The cabinet's outer shells hang on four identical members that also keep its two upright bulkheads apart. Design that member.

Datum: the rear face of the front bulkhead. The rear bulkhead's front face is 317 mm behind it. Each bulkhead is 3 mm thick and has one 5.5 mm hole on the member's axis, for an M5 x 12 screw. A shell's ledge, 8 mm thick, lies on top of the member, and two M4 x 16 screws come down through it, 132 and 282 mm from the datum. Somebody leaning on the shell may put 150 N on one of these screws. The ledge needs a flat seat 7.5 mm above the axis. Dry, hidden, indoors. 400 a year, fitted by hand with ordinary keys.

The seat is 7.5 mm above the axis, so a 15 mm square bar gives it with no machining. 6063-T6 comes in that section; it is sawn to 317 mm and tapped.

Each end has an M5 thread 14 mm deep. The screw enters 9 mm, and 5 mm of metal is left on every side. Two M4 threads go right through from the top, at 132 and 282 mm. The second is 35 mm from the end, so it stays clear of the M5 hole.

The worst load is 150 N at the 132 mm screw. Treated as simply supported, the bar sees 150 x 132 x 185/317 = 11.6 N m. With the 4 mm hole taken out of its width, that is 28 MPa. A tube would be lighter, but it would need inserts at all four threads.

CAD program (FreeCAD, mm):

```python
"""Side rail."""

import FreeCAD as App
import Part
from FreeCAD import Vector

RIB_T = 3
FRONT_RIB_Y = -190
REAR_RIB_Y = 130
OPEN_Y = -55  # the foremost place that a driver reaches from above
RAIL = 15
LEDGE_SCREW_Y = (OPEN_Y, 95)
RAIL_HOLE = 14


def holes(d, depth, points, direction):
    """Feature: holes from their start points along a direction. A tapped hole has its thread's size."""
    return [Part.makeCylinder(d / 2, depth, p, direction) for p in points]


def rail(length):
    bar = Part.makeBox(RAIL, length, RAIL, Vector(-RAIL / 2, 0, -RAIL / 2))
    ends = [Vector(0, y, 0) for y in (0, length - RAIL_HOLE)]
    return bar.cut(holes(5, RAIL_HOLE, ends, Vector(0, 1, 0)))


RAIL_L = REAR_RIB_Y - FRONT_RIB_Y - RIB_T
RAIL_START = FRONT_RIB_Y + RIB_T
RAIL_SCREW_Y = [y - RAIL_START for y in LEDGE_SCREW_Y]

screws = [Vector(0, y, -RAIL / 2) for y in RAIL_SCREW_Y]
bar = rail(RAIL_L).cut(holes(4, RAIL, screws, Vector(0, 0, 1)))

result = bar
Part.show(result)
```
